On the left flank of an unmanned vehicle hangs a box for the battery charger and traction fuses. This part closes it below and on the outside, and also screens the back of the front tyre up to about x = 650. 40 a year.

- Datum: x forward from midway between the axles, y left from the centre line, z up from the ground.
- Other pieces close the box at x = 70 and 365, at y = 393 and, under the beam, at z = 751.5.
- Below: a cage rail with its underside at z = 372; M6 threads at x = 110 and 290, y = 365.
- Above: a strip whose inner face is at y = 570, with M6 screws from outside at z = 744, x = 96, 335, 432, 640. A beam's underside is at z = 753.
- Charger, 2.8 kg, on the floor: M6 at x = 120 and 310, y = 425 and 515.
- A switch recess needs an opening 230 x 145 mm, centred at x = 225, z = 512.5.
- A 22 mm stop button must be easy to strike from beside the vehicle.
- The steered tyre comes back to x = 393. Outer limit y = 700.
- Rain, mud, condensation; bumps of 2.5 g.

Every seam in this box is a possible leak, so floor, wall and the slope above it are one sheet of 1.5 mm DC01, laser-cut and folded three times. The ends, the inner side, the recess and the top under the beam are left for other pieces to close. The load is small: the charger at 2.5 g weighs 70 N.

The floor lies against the cage rail and runs out to y = 630. The wall rises to z = 600, then slopes in to y = 570. There an upright lip of 24.5 mm stands behind the strip, with 8.7 mm holes for four clinch nuts, since the screws come from outside.

The slope faces out and a little up, so the stop button goes in its middle, at x = 130, in a 22.3 mm hole. Forward of x = 365 floor and wall end, short of the tyre. Only slope and lip run on to x = 665, tapering, as the screen over the tyre.

A 4 mm hole in the floor's outer rear corner lets condensate out. Outline and recess opening are broken by 0.3 mm for hands.

CAD program (CadQuery, mm):

```python
"""Left box skin. Holds the charger and the traction fuses, and a stop button on its slope"""

import math
import cadquery as cq

CLEAR = {3: 3.4, 4: 4.5, 5: 5.5, 6: 6.6, 8: 9, 10: 11, 12: 12.5, 14: 15}  # clearance holes
CLINCH_HOLE = 8.7
BUTTON_HOLE = 22.3
EDGE_BREAK = 0.3  # on the cut edges of sheet and tube that a hand meets
DECK_Z = 795
DECK_T = 2
SKIRT_Y = 575
SKIRT_T = 2
SKIRT_SCREW_Z = 744
SIDE_BOX_SCREW_X = [96, 335, 432, 640]
STRIP_T = 3
FRAME_Z = DECK_Z - DECK_T
MEMBER = 40
UNDER_Z = FRAME_Z - MEMBER
SILL_Y = SKIRT_Y - SKIRT_T - STRIP_T - MEMBER / 2
CAGE_Y = 365
BELLY_Z = 372
SKIN_T = 1.5
SIDE_BOX_X, SIDE_BOX_Y, SIDE_BOX_KNEE, SIDE_BOX_EAVE, WING_TIP = (70, 365), 630, 600, 728, 665
SIDE_BUTTON_X = 130
RECESS_X = (110, 340)
RECESS_Z = (440, 585)
BELLY_SCREW_X = [110, 290]
CHARGER_SIZE, CHARGER_AT = (220, 120, 70), (215, 470)  # in the left box


def offset_line(points, by):
    """The open line that lies so far to the left of these points."""
    ways = [(cq.Vector(*b) - cq.Vector(*a)).normalized() for a, b in zip(points, points[1:])]
    lefts = [cq.Vector(-w.y, w.x) for w in ways]
    mitres = [(a + b) * (1 / (1 + a.dot(b))) for a, b in zip([lefts[0], *lefts], [*lefts, lefts[-1]])]
    return [(p[0] + by * m.x, p[1] + by * m.y) for p, m in zip(points, mitres)]


def bend_edges(sheet, corners):
    """The edges along X that pass through these corners (y, z)."""
    return sheet.edges("|X").filter(
        lambda e: any(math.dist((e.Center().y, e.Center().z), c) < 0.01 for c in corners)
    )


def spans_thickness(edge):
    """Whether an edge runs from one side of the sheet to the other."""
    return edge.geomType() == "LINE" and math.isclose(edge.Length(), SKIN_T, abs_tol=1e-4)


SIDE_BOX_SECTION = [
    (CAGE_Y - 14, BELLY_Z - SKIN_T),
    (SIDE_BOX_Y, BELLY_Z - SKIN_T),
    (SIDE_BOX_Y, SIDE_BOX_KNEE),
    (SILL_Y + MEMBER / 2, SIDE_BOX_EAVE),
    (SILL_Y + MEMBER / 2, UNDER_Z - 0.5),
]
SLOPE_FOOT, SLOPE_TOP = SIDE_BOX_SECTION[2:4]
SLOPE = cq.Plane(
    origin=(0, *SLOPE_FOOT),
    xDir=(1, 0, 0),
    normal=(0, SLOPE_FOOT[1] - SLOPE_TOP[1], SLOPE_TOP[0] - SLOPE_FOOT[0]),
)
SLOPE_RUN = math.dist(SLOPE_FOOT, SLOPE_TOP)
SIDE_BUTTON = (SIDE_BUTTON_X, SLOPE_RUN / 2)

# Floor, outer wall and sloped top of the left box; the top runs on forward as a wing over the tyre
run, (back, front), clear = SLOPE_RUN, SIDE_BOX_X, 6
outside, inside = SIDE_BOX_SECTION, offset_line(SIDE_BOX_SECTION, SKIN_T)
skin = (
    cq.Workplane("YZ", origin=(back, 0, 0))
    .polyline(outside + inside[::-1])
    .close()
    .extrude(WING_TIP - back)
)
# the inside radius of each bend is one thickness
skin = bend_edges(skin, [outside[1], outside[2], inside[3]]).fillet(2 * SKIN_T)
skin = bend_edges(skin, [inside[1], inside[2], outside[3]]).fillet(SKIN_T)

under_wing = (
    cq.Workplane(SLOPE)
    .polyline([
        (front, -clear),
        (front, clear),
        (WING_TIP, run - clear),
        (WING_TIP + 1, run - clear),
        (WING_TIP + 1, -clear),
    ])
    .close()
    .extrude(clear, both=True)
)
ahead_of_box = cq.Workplane(origin=(front, CAGE_Y - 20, BELLY_Z - clear)).box(
    WING_TIP,
    SIDE_BOX_Y + 1 - (CAGE_Y - 20),
    SIDE_BOX_KNEE + 2 - (BELLY_Z - clear),
    centered=False,
)
recess = (
    cq.Workplane("XZ", origin=(sum(RECESS_X) / 2, SIDE_BOX_Y, sum(RECESS_Z) / 2))
    .rect(RECESS_X[1] - RECESS_X[0], RECESS_Z[1] - RECESS_Z[0])
    .extrude(clear, both=True)
    .edges("|Y")
    .fillet(4)
)
skin = skin.cut(under_wing).cut(ahead_of_box).cut(recess)

# Break the outline and the window; the holes stay sharp, for clinch nuts and screw heads
skin = (
    skin.faces()
    .filter(lambda f: any(spans_thickness(e) for e in f.Edges()))
    .edges()
    .filter(lambda e: not spans_thickness(e))
    .chamfer(EDGE_BREAK)
)

clinch_holes = (
    cq.Workplane("XZ", origin=(0, SLOPE_TOP[0], 0))
    .pushPoints([(x, SKIRT_SCREW_Z) for x in SIDE_BOX_SCREW_X])
    .circle(CLINCH_HOLE / 2)
    .extrude(clear, both=True)
)
belly_holes = (
    cq.Workplane(origin=(0, 0, BELLY_Z))
    .pushPoints([(x, CAGE_Y) for x in BELLY_SCREW_X])
    .circle(CLEAR[6] / 2)
    .extrude(clear, both=True)
)
charger_holes = (
    cq.Workplane(origin=(*CHARGER_AT, BELLY_Z))
    .rarray(CHARGER_SIZE[0] - 30, CHARGER_SIZE[1] - 30, 2, 2)
    .circle(CLEAR[6] / 2)
    .extrude(clear, both=True)
)
# lets condensate out
drain = (
    cq.Workplane(origin=(back + 24, SIDE_BOX_Y - 20, BELLY_Z))
    .circle(4 / 2)
    .extrude(clear, both=True)
)
button_hole = (
    cq.Workplane(SLOPE)
    .pushPoints([SIDE_BUTTON])
    .circle(BUTTON_HOLE / 2)
    .extrude(2 * SKIN_T, both=True)
)

result = skin.cut(clinch_holes).cut(belly_holes).cut(charger_holes).cut(drain).cut(button_hole)
```
